- Guards the water intake under each of two jet drives on a rescue buoy. It must stop a 12 mm finger and pass 28 l/s.
- Opening in the pod's underside: 122.5 x 80.5 mm, corners R4. Datum: its centre, in the plane on which the grille bears.
- Fixing: four M4 threads facing down, 22 mm to either side, 52.5 mm ahead of the datum and 53.5 mm behind it. Their heads form the bearing plane.
- Duct above: open from 47 mm ahead to 43 mm behind, about 73 mm wide.
- The pod's outer skin lies below the bearing plane by 10.6 mm at the opening's front and 9.5 mm at its rear, on the centre line. It is crowned across with a radius of about 180 mm. Nothing may stand out from it.
- Worst load: a bag over the intake, 1 bar upward.
- Sand, stones, salt water. Staff remove it on the beach.
- 2,000 a year.

Water flows aft, so the bars run lengthwise. Seven slots, 8 mm wide and 116 mm long, stop the finger. About 4,900 mm² of them lies under the duct, which makes 5.7 m/s at 28 l/s.

The bars are 3 mm thick at the top and reach down to the pod's skin, so the underside is smooth and each bar is as deep as the pod allows. At 1 bar, a bar 8 mm deep carries 128 N. Taken as simply supported at both ends it sees about 60 MPa, which calls for glass-filled nylon, PA6-GF30.

It is injection moulded with a flat top as parting. The slots widen downward by 1 degree, for release.

Four lands, 3 mm thick, close the ends of two slots and carry the screws. They lie beyond the duct's mouth and cost no flow. The screw heads sit up inside the slots, clear of the ground. The outline of 122 x 80 mm leaves 0.25 mm all round.

The model, in CadQuery:

```python
"""Grille. X runs aft, Y to starboard, Z up. The origin lies on the jet's axis, 97 mm ahead of the brief's datum and 57 mm above it."""

import math
import cadquery as cq

DRAFT = 0.0096  # 0.55 degrees
POD = (-68, 180)  # height of bottom; radius of crowns
HOOD_END = 194
GRILLE_FRONT, GRILLE_REAR, GRILLE_HALF, GRILLE_TOP = 36, 158, 40, -57
GRILLE_SLOTS, GRILLE_PITCH, GRILLE_BAR = 7, 11, 3
GRILLE_SCREWS = [(x, s * 2 * GRILLE_PITCH) for x in (44.5, 150.5) for s in (-1, 1)]


def pod_crown():
    """The drafted cone whose underside is the bottom crown of the pod."""
    low, top_r = POD
    return (
        cq.Workplane("XY", origin=(0, 0, low + top_r))
        .polyline([(0, 0), (HOOD_END, 0), (HOOD_END, top_r - DRAFT * HOOD_END), (0, top_r)])
        .close()
        .revolve(360, (0, 0), (1, 0))
    )


middle, long = (GRILLE_FRONT + GRILLE_REAR) / 2, GRILLE_REAR - GRILLE_FRONT
top = cq.Plane(origin=(middle, 0, GRILLE_TOP), xDir=(1, 0, 0), normal=(0, 0, -1))

# rounded rectangles, drawn as smaller ones offset by their corner radius
body = (
    cq.Workplane(top)
    .rect(long - 2 * 3.75, 2 * GRILLE_HALF - 2 * 3.75)
    .offset2D(3.75)
    .extrude(12, taper=1)
)
slots = (
    cq.Workplane(top)
    .rarray(1, GRILLE_PITCH, 1, GRILLE_SLOTS)
    .rect(long - 2 * GRILLE_BAR - 2, GRILLE_PITCH - GRILLE_BAR - 2)
    .offset2D(1)
    .extrude(12, taper=-1)
)
lugs = (
    cq.Workplane("XY", origin=(0, 0, GRILLE_TOP))
    .pushPoints([(x + math.copysign(1, x - middle), y) for x, y in GRILLE_SCREWS])
    .rect(12, GRILLE_PITCH)
    .extrude(-GRILLE_BAR)
)
screw_holes = (
    cq.Workplane("XY", origin=(0, 0, GRILLE_TOP))
    .pushPoints(GRILLE_SCREWS)
    .circle(4.5 / 2)
    .extrude(-GRILLE_BAR)
)

result = body.cut(slots).union(lugs).cut(screw_holes).intersect(pod_crown())
```
